A projector gantry stands on a cabin roof that pitches and rolls. Each side needs a member that joins two upright posts to a pad on the roof. Taking the rear post's axis as zero, the other post is 110 mm forward. Both are 45 mm square with an M8 thread up the middle of their lower ends. The pad below is 55 mm wide and 10 mm thick, runs from −47 to 195 mm, and has M8 threads at 55 and 165 mm. Gantry and projector weigh about 24 kg, with their centre 0.5 m up, and may see 1 g fore and aft. Eight members a year.

The posts stand on top and the pad lies below, and both have the threads, so two sets of screws have to pass through one short piece from opposite sides. I use 45 × 45 mm slotted aluminium profile, 270 mm long, the same width as the posts.

The post screws go in from underneath and the pad screws from on top, at alternating positions 55 mm apart. A 14 mm hole through the slot's lips lets each head drop to the slot floor, with a 9 mm hole onward through the core. All heads end up below the surface, so the rail lies flat on the pad. The posts must therefore be fitted before the rail goes on the roof.

At 1 g each rail takes 60 Nm. Over the 110 mm between its pad screws that's about 550 N each, little for M8. Sawing and a drill jig are all it needs.

CAD program (FreeCAD, mm):

```python
"""Foot rail. x = 0 is its rear end, 80 mm behind the rear post's axis; z = 0 is its mid-height, with the posts above.
GANTRY_X, FOOT_RAIL_X and SADDLE_SCREWS count from a point 415 mm behind that axis."""

import FreeCAD as App
import Part
from FreeCAD import Vector

X, Z = Vector(1, 0, 0), Vector(0, 0, 1)
PROFILE_SIZE, SLOT_MOUTH, SLOT_LIP, SLOT_WIDE, SLOT_FLOOR, SLOT_DEEP = 45, 8, 4.5, 20, 14, 12.5  # 45 x 45 with slot 8
PROFILE_CORE, PROFILE_VOID, PROFILE_WALL = 6.8, 8, 2  # the core bore of slot 8 profiles takes an M8 tap
THREAD = {8: (1.25, 6.8, 9)}
GANTRY_X = (415, 525)
FOOT_RAIL_X = (335, 605)
SADDLE_SCREWS = (470, 580)


def both_halves(half):
    """A closed outline from its points on the side where the first coordinate is positive."""
    return [*half, *((-u, v) for u, v in reversed(half) if u)]


def box_outline(u0, u1, v0, v1):
    return [(u0, v0), (u1, v0), (u1, v1), (u0, v1)]


def quarters(points):
    turns = [points]
    for _ in range(3):
        turns.append([(-v, u) for u, v in turns[-1]])
    return turns


def prism(outline, length):
    points = [Vector(0, u, v) for u, v in outline]
    return Part.Face(Part.makePolygon(points + points[:1])).extrude(X * length)


HALF = PROFILE_SIZE / 2
SLOT = [(SLOT_MOUTH / 2, HALF), (SLOT_MOUTH / 2, HALF - SLOT_LIP), (SLOT_WIDE / 2, HALF - SLOT_LIP), (SLOT_WIDE / 2, HALF - SLOT_DEEP + 3), (SLOT_FLOOR / 2, HALF - SLOT_DEEP)]
VOID = box_outline(*2 * (HALF - PROFILE_WALL - PROFILE_VOID, HALF - PROFILE_WALL))
SUNK = HALF - SLOT_DEEP  # from the middle of a profile to the seat of a screw's head


def bolted(along, side):
    holes = []
    for u in along:
        holes.append(Part.makeCylinder(14 / 2, SLOT_LIP + 1, Vector(u, 0, side * HALF), Z * -side))
        holes.append(Part.makeCylinder(THREAD[8][2] / 2, 2 * SUNK, Vector(u, 0, side * SUNK), Z * -side))
    return holes


length = FOOT_RAIL_X[1] - FOOT_RAIL_X[0]
outline = sum(quarters([(HALF, HALF), *both_halves(SLOT)]), [])
voids = [prism(void, length) for void in quarters(VOID)]
core = Part.makeCylinder(PROFILE_CORE / 2, length, Vector(0, 0, 0), X)
bar = prism(outline, length).cut([*voids, core])

holes = [*bolted([x - FOOT_RAIL_X[0] for x in GANTRY_X], -1), *bolted([x - FOOT_RAIL_X[0] for x in SADDLE_SCREWS], 1)]

result = bar.cut(holes).removeSplitter()
Part.show(result)
```
